- Housing of a twin-piston air cylinder. Datum: front face, mid-section.
- Two pistons with 10 mm seals, axes 18 mm apart.
- Front covers: heads 11.8 mm across, from 2.5 to 9 mm deep, then shanks for the bore. Rear covers: shanks 69 to 72 mm, heads to 73.5 mm. Circlips outside them need grooves 12.65 x 0.8 mm in front and 12.5 x 1.1 mm behind.
- M5 fittings with 4 mm studs on one narrow side, at 20 and 67.5 mm. Each feeds both bores.
- Switch on the other narrow side, movable lengthwise: foot 10.4 x 1.2 mm, neck 6.7 mm, clamping a 1.5 mm lip.
- M4 stop screw, midway between the pistons and 2.5 mm above their plane, 9.8 mm deep.
- M3 mounting screws from either face: centre line at 15 and 55 mm; 34 mm apart at 35 mm.
- Air 1.0 MPa, proof 1.5. Thickness at most 20 mm.
- 20,000 a year.

The switch must slide lengthwise and go in at either end, so the section is constant and can be extruded in 6063-T6 with its T-slot: mouth 8 mm, 11 mm behind the lips. A channel runs along each broad face. The piece is 76 x 42 x 17 mm.

The bores are finished to 10 mm and hard anodised as running surfaces. The wall is 3.5 mm above them. Toward the outside air it is thinnest beside the edge screw holes: 17 - 1.75 - 14 = 1.25 mm. At proof pressure that gives 1.5 x 5 / 1.25 = 6 MPa.

From each port a 1.5 mm hole runs through the near bore and the web into the far one, so no plug is needed. The port's floor is only 0.4 mm thick, but has the same pressure on both sides.

Lead-ins at the seats and bores protect the seals. One edge hole opens a window in the slot's floor; the screw pattern fixes its place. An M3 screw in it leaves 19.5 - 17 - 1.5 = 1 mm behind the lips, too little for the switch's 1.2 mm foot. The switch can't pass that screw, and must go in from the end on its own side of it.

The part in FreeCAD (millimetres):

```python
"""Body."""

import math
import FreeCAD as App
import Part
from FreeCAD import Vector

STROKE = 30
PITCH = {2.5: 0.45, 3: 0.5, 4: 0.7, 5: 0.8}  # ISO metric coarse threads
POINT = 140  # tip of a carbide drill
TAP_LEAD = 1.5  # pitches of a bottoming tap that cut no full thread; as many again stay free under its tip
LEAD = 0.3
SEAL_LEAD_ANGLE = 30  # lead-in where a seal passes
SEAL_LEAD_L = LEAD / math.tan(math.radians(SEAL_LEAD_ANGLE))
BODY_L, BODY_W, BODY_H, BODY_R = 46 + STROKE, 42, 17, 0.5
BORE_D, BORE_PITCH = 10, 18
BORE_YS = (BORE_PITCH / 2, -BORE_PITCH / 2)  # first the bore on the ports' side, then the one on the switch's
CHANNEL_W, CHANNEL_DEEP = 8, 2.5
SLOT_MOUTH, SLOT_DEEP, SLOT_LIP, SLOT_R = 8, 3, 1.5, 0.4
SLOT_W = 11  # behind the lips
SEAT_D = 12
FRONT_SEAT_L, REAR_SEAT_L = 9, 4
REAR_GROOVE_D, REAR_GROOVE_W = 12.5, 1.1  # for bore circlips DIN 472, size 12
FRONT_GROOVE_D, FRONT_GROOVE_W = 12.65, 0.8  # for bore circlips ANSI B27.7M 3BM1, size 12; once anodised it lies midway in their 0.7 to 0.85
CLIP_SEAT = 2.5  # the covers' outer faces lie this deep
MOUNT_D, MOUNT_HEAD_D = 3.5, 6  # for M3 socket screws ISO 4762, from either face
CENTRE_X, CENTRE_PITCH, CENTRE_HEAD_DEEP = 15, 10 + STROKE, 6.5
EDGE_X, EDGE_PITCH, EDGE_HEAD_DEEP = 35, 34, 3.5
CENTRE_HOLES = [(CENTRE_X, 0), (CENTRE_X + CENTRE_PITCH, 0)]
EDGE_HOLES = [(EDGE_X, side * EDGE_PITCH / 2) for side in (-1, 1)]
PORT_M, PORT_XS = 5, (20, BODY_L - 8.5)  # for M5 x 0.8 fittings: the front one retracts, the rear one extends
PORT_FULL = 4.2  # full thread, for a fitting's 4 mm stud
PORT_THREAD = PORT_FULL + TAP_LEAD * PITCH[PORT_M]
PORT_DEEP = PORT_THREAD + TAP_LEAD * PITCH[PORT_M]  # the floor over the bore has the same pressure on both sides
CROSS_D = 1.5  # air way from each port through the near bore into the far one
CROSS_DEEP = BODY_W / 2 + (BORE_PITCH - BORE_D) / 2 + 1
STOP_M, STOP_UP = 4, 2.5
STOP_THREAD, STOP_DEEP = 11, 12.2  # the drill breaks into the front counterbore

X, Y, Z = Vector(1, 0, 0), Vector(0, 1, 0), Vector(0, 0, 1)


def half_section(*points):
    """The half section of a round shape about z, through (diameter, z) points."""
    corners = [Vector(d / 2, 0, z) for d, z in points]
    return Part.Face(Part.makePolygon(corners + corners[:1]))


def placed(shape, base, direction):
    """The shape moved to base, with its z axis along direction."""
    shape.Placement = App.Placement(base, App.Rotation(Z, direction))
    return shape


def tap_drill(m):
    return round(m - PITCH[m], 2)


def point_length(d, angle=POINT):
    return d / 2 / math.tan(math.radians(angle / 2))


def tapped_hole(m, thread, deep, angle=POINT):
    """A countersunk tapped hole that runs from z = 0 toward +z."""
    core = tap_drill(m)
    section = half_section((0, 0), (m + LEAD, 0), (m, LEAD / 2), (m, thread), (core, thread), (core, deep),
                           (0, deep + point_length(core, angle)))
    return section.revolve(Vector(0, 0, 0), Z, 360)


def cover_seat(deep, groove_d, groove_w):
    """A cover's seat with its circlip groove and both lead-ins, from z = 0 toward +z."""
    section = half_section((0, 0), (SEAT_D + 2 * LEAD, 0), (SEAT_D, SEAL_LEAD_L),
                           (SEAT_D, CLIP_SEAT - groove_w), (groove_d, CLIP_SEAT - groove_w),
                           (groove_d, CLIP_SEAT), (SEAT_D, CLIP_SEAT), (SEAT_D, deep),
                           (BORE_D + 2 * LEAD, deep), (BORE_D, deep + SEAL_LEAD_L), (0, deep + SEAL_LEAD_L))
    return section.revolve(Vector(0, 0, 0), Z, 360)


def body_section():
    """The extrusion's outline: a channel in each broad face and the T-slot for switches."""
    side, top = BODY_W / 2, BODY_H / 2
    upper = [
        (-side + SLOT_DEEP, SLOT_W / 2),
        (-side + SLOT_LIP, SLOT_W / 2),
        (-side + SLOT_LIP, SLOT_MOUTH / 2),
        (-side, SLOT_MOUTH / 2),
        (-side, top),
        (-CHANNEL_W / 2, top),
        (-CHANNEL_W / 2, top - CHANNEL_DEEP),
        (CHANNEL_W / 2, top - CHANNEL_DEEP),
        (CHANNEL_W / 2, top),
        (side, top),
    ]
    lower = [(y, -z) for y, z in reversed(upper)]
    corners = [Vector(0, y, z) for y, z in upper + lower]
    return Part.Face(Part.makePolygon(corners + corners[:1]))


def long_edges(shape, in_slot):
    """The edges along the whole body, either those of the T-slot or the others."""
    edges = []
    for e in shape.Edges:
        c = e.CenterOfMass
        if abs(e.Length - BODY_L) < 1e-4 and in_slot == (c.y < -BORE_PITCH / 2 and abs(c.z) < SLOT_W / 2 + LEAD):
            edges.append(e)
    return edges


body = body_section().extrude(Vector(BODY_L, 0, 0))
body = body.makeFillet(BODY_R, long_edges(body, False))
body = body.makeFillet(SLOT_R, long_edges(body, True))
body = body.cut([Part.makeCylinder(BORE_D / 2, BODY_L, Vector(0, y, 0), X) for y in BORE_YS])

# cover seats at both ends
seats = []
for y in BORE_YS:
    seats.append(placed(cover_seat(FRONT_SEAT_L, FRONT_GROOVE_D, FRONT_GROOVE_W), Vector(0, y, 0), X))
    seats.append(placed(cover_seat(REAR_SEAT_L, REAR_GROOVE_D, REAR_GROOVE_W), Vector(BODY_L, y, 0), -X))
body = body.cut(seats)

# mounting holes, counterbored from both faces
mounts = []
for holes, sunk, deep in ((CENTRE_HOLES, CHANNEL_DEEP, CENTRE_HEAD_DEEP), (EDGE_HOLES, 0, EDGE_HEAD_DEEP)):
    for x, y in holes:
        mounts.append(Part.makeCylinder(MOUNT_D / 2, BODY_H, Vector(x, y, -BODY_H / 2)))
        for face in (1, -1):
            top, down = Vector(x, y, face * (BODY_H / 2 - sunk)), Vector(0, 0, -face)
            mounts.append(Part.makeCylinder(MOUNT_HEAD_D / 2, deep - sunk, top, down))
            mounts.append(Part.makeCone(MOUNT_HEAD_D / 2 + LEAD, MOUNT_HEAD_D / 2, LEAD, top, down))
body = body.cut(mounts)

# air ports with their cross holes
ports = []
for x in PORT_XS:
    mouth = Vector(x, BODY_W / 2, 0)
    ports.append(placed(tapped_hole(PORT_M, PORT_THREAD, PORT_DEEP, 180), mouth, -Y))
    ports.append(Part.makeCylinder(CROSS_D / 2, CROSS_DEEP, mouth, -Y))
body = body.cut(ports)

# thread of the stop screw
body = body.cut(placed(tapped_hole(STOP_M, STOP_THREAD, STOP_DEEP), Vector(0, 0, STOP_UP), X))

result = body.removeSplitter()
Part.show(result)
```
